What touches the floor under a walking robot's leg? That is your part. It must grip tile, wood and rugs without marking them, and stay quiet.

Datum is the flat end face of the metal pin above it, 8.5 mm across. From the face a stud 4 mm wide and 6 mm long points down. The leg's geometry puts the floor 9.5 mm below the face when the pin is upright. In use the pin leans by anything up to 43 degrees, and the height of the leg should change as little and as evenly as possible with the lean.

Each foot carries up to 7.6 N, and 10 N sideways if it catches. Sun, dust, dry floors. Plan for 18,000 a year.

Grip and quiet ask for rubber; EPDM stands sun and is pressed in a two-part mould, parted at the equator.

A ball is the shape that takes any lean: its centre stays the same height above the floor. I put the centre 4 mm below the pin's face and make the ball 11 mm across, which gives 4 + 5.5 = 9.5 mm.

Cut off at the pin's face, a plain ball would be only 7.5 mm wide there, and the 8.5 mm metal edge would stick out. So above the equator the ball runs into a cone that ends 8.9 mm wide and covers the edge. The cone stays clear of the floor at 43 degrees.

The hole is 4.06 mm wide and 6.2 mm deep, an easy fit for the stud with room for glue. About 3.3 mm of rubber remains under the stud as a cushion, and 2.4 to 3.5 mm round it. The stud, not the glue alone, takes the sideways load.

The model, in CadQuery:

```python
"""Foot ball. The origin is the ball's centre, 4 mm below the pin's end face; z points up the pin."""

import cadquery as cq

BALL_D = 11
PIN_TIP_D = 8.5
PIN_FROM = 4
STUD_D = 4
STUD_FROM = -2

neck = cq.Workplane(
    obj=cq.Solid.makeCone(BALL_D / 2 - 0.08, PIN_TIP_D / 2 + 0.2, PIN_FROM - 0.9, cq.Vector(0, 0, 0.9))
)

ball = (
    cq.Workplane("XY")
    .sphere(BALL_D / 2)
    .workplane(offset=PIN_FROM)
    .split(keepBottom=True)
    .union(neck)
    .faces(">Z")
    .workplane(origin=(0, 0, PIN_FROM))
    .hole(STUD_D + 0.06, PIN_FROM - (STUD_FROM - 0.2))
)

result = ball
```
